A gripper lifts film-wrapped fabric rolls between four steel legs. Each leg needs a facing that protects the film and keeps the roll from sliding endways. That makes 1,200 a year.

- The leg is 90 mm wide. Its inner face is flat, then bends in by 45° at a radius of 36 mm, and ends in a 50 mm flat toe.
- Rows of 12 mm holes run down the leg and toe, 28 mm to each side of the middle. The facing needs unbroken steel behind it.
- Rolls measure 220 to 240 mm. The larger one's axis lies 37 mm above the start of the bend, and it touches both flat and toe.
- Each leg presses with 250 N, while the roll may pull lengthways with 73 N per leg.
- The jaws come down past the roll from above.

Holding 73 N with 250 N of pressure takes a friction of 0.29. That is more than I would trust to steel on film, so the facing is NBR rubber, 6 mm thick, soft enough to spare the film.

The hole rows leave 44 mm of plain steel between them. A strip 34 mm wide fits there with 5 mm to spare on each side, and its whole back can be glued.

It follows the leg round the bend, with a 36 mm radius on its back and 30 mm on the roll's side, and runs to the end of the toe. Upward it goes 150 mm past the start of the bend. That is 113 mm above the larger roll's axis, so rubber faces the film along nearly the roll's whole upper half once the jaws are down.

The strip is die-cut flat from sheet and bent to the 45° toe as it is glued on, which needs only a simple cutting die.

The model, in build123d:

```python
"""Jaw liner."""

import math
from build123d import *

def polar(radius, angle, about=(0, 0)):
    return (about[0] + radius * math.cos(math.radians(angle)), about[1] + radius * math.sin(math.radians(angle)))


LEG_BEND_R = 36
TOE_ANGLE = 45
TOE_LENGTH = 50
LINER = (34, 6, 150)


def outline(points):
    """A face through corners (x, y) or (x, y, radius)."""
    spans = []
    for before, here, after in zip((points[-1], *points), points, (*points[1:], points[0])):
        p = Vector(here[:2])
        a, b = (Vector(before[:2]) - p).normalized(), (Vector(after[:2]) - p).normalized()
        radius, half = (here[2] if len(here) > 2 else 0), math.acos(max(-1, a.dot(b))) / 2
        back = radius / math.tan(half)
        spans.append((p + a * back, p + (a + b).normalized() * (radius / math.sin(half) - radius), p + b * back) if radius else (p,))
    edges = []
    for span, following in zip(spans, (*spans[1:], spans[0])):
        edges += [Edge.make_three_point_arc(*span)] if len(span) > 1 else []
        edges.append(Edge.make_line(span[-1], following[0]))
    face = Face(Wire(edges))
    return face if face.normal_at().Z > 0 else -face


def bent_strip(top, straight, toe, inside, t, radius):
    """The side of a strip that hangs from (inside, top) and turns toward +X at its toe."""
    k = math.tan(math.radians(TOE_ANGLE / 2))
    knee = (inside, top - straight - radius * k)
    tip = polar(toe + radius * k, TOE_ANGLE - 90, knee)
    return outline(((inside, top), (*knee, radius), tip, polar(t, TOE_ANGLE + 180, tip), (inside - t, knee[1] - t * k, radius + t), (inside - t, top)))


width, t, height = LINER
with BuildPart() as liner:
    with BuildSketch(Plane.YZ):
        add(bent_strip(height, height, TOE_LENGTH, t, t, LEG_BEND_R - t))
    extrude(amount=width / 2, both=True)

result = liner.part
```
